- Needed: 72,000 a year, twelve to a motor.
- Closes one slot of a wound armature so that its wires cannot fly out through the mouth.
- Datum: shaft axis and the core's middle. The core is 40 mm long with a 1.5 mm insulator on each end.
- Slot: 5.9 mm wide under the tooth tips at radius 17.8, narrowing inward with flanks 30° apart; mouth 1.8 mm. It twists 30° about the axis over the core's length, as a right-hand helix.
- The slot's liner ends at radius 17.2; the wires lie below.
- Wires: 40 of 0.6 mm copper, centred near radius 14.5. Top speed 3,420 r/min.
- Pushed in from one end after winding, then varnished.
- Must insulate at 112 °C.

The wires' pull is small. Over 45 mm they weigh 4.6 g: 0.0046 × 0.0145 × 358² = 8.5 N. Spread along the strip that is 0.19 N/mm across a 1.8 mm mouth, and 0.5 mm of thickness bends at about 1 MPa. Insulation and an easy push fit therefore decide the piece, and PET laminate gives both.

It is curved to radius 17.24 inside and 17.74 outside, so it lies flat under the tooth tips and over the liner's edges. At 5.3 mm wide it overlaps the mouth by about 1.7 mm each side and keeps nearly 0.2 mm of play at each flank.

The slot is a helix, so a straight strip would jam. The wedge winds at the same rate, 33.75° over its 45 mm. Laid flat, that is a slanting strip, which a steel-rule die cuts before it is curved hot. The length carries it 1 mm past each end insulator.

The model, in FreeCAD:

```python
"""Slot wedge."""

import FreeCAD as App
import Part
from FreeCAD import Vector

CORE_L = 40
SLOTS = 12
SLOT_TOP_R = 17.8
SKEW = 360 / SLOTS  # one slot pitch along the core, so that it doesn't cog
SKEW_LEAD = CORE_L * 360 / SKEW
SLOT_PLAY = 0.06
SLOT_LINER_L = 45
WEDGE_SPAN, WEDGE_T = 17.5, 0.5
WEDGE_R = SLOT_TOP_R - SLOT_PLAY - WEDGE_T


def sector(inner, outer, span):
    """A part of a ring, centred on +X."""
    arcs = [
        Part.makeCircle(radius, Vector(0, 0, 0), Vector(0, 0, 1), -span / 2, span / 2)
        for radius in (outer, inner)
    ]
    ends = [
        Part.makeLine(arcs[0].Vertexes[end].Point, arcs[1].Vertexes[end].Point)
        for end in (0, 1)
    ]
    return Part.Wire([arcs[0], ends[1], arcs[1], ends[0]])


def skewed(section, length):
    """A section run along the armature's skew, half the length to each side of the core's middle."""
    twist = 360 * length / SKEW_LEAD
    spine = Part.Wire(Part.makeLine(Vector(0, 0, 0), Vector(0, 0, length)))
    helix = Part.makeHelix(SKEW_LEAD, length, 1)
    sweep = Part.BRepOffsetAPI.MakePipeShell(spine)
    sweep.setAuxiliarySpine(helix, True, 0)
    sweep.add(section)
    sweep.build()
    sweep.makeSolid()
    solid = sweep.shape()
    solid.Placement = App.Placement(
        Vector(0, 0, -length / 2), App.Rotation(Vector(0, 0, 1), -twist / 2)
    )
    return solid


wedge = skewed(sector(WEDGE_R, WEDGE_R + WEDGE_T, WEDGE_SPAN), SLOT_LINER_L)

result = wedge
Part.show(result)
```
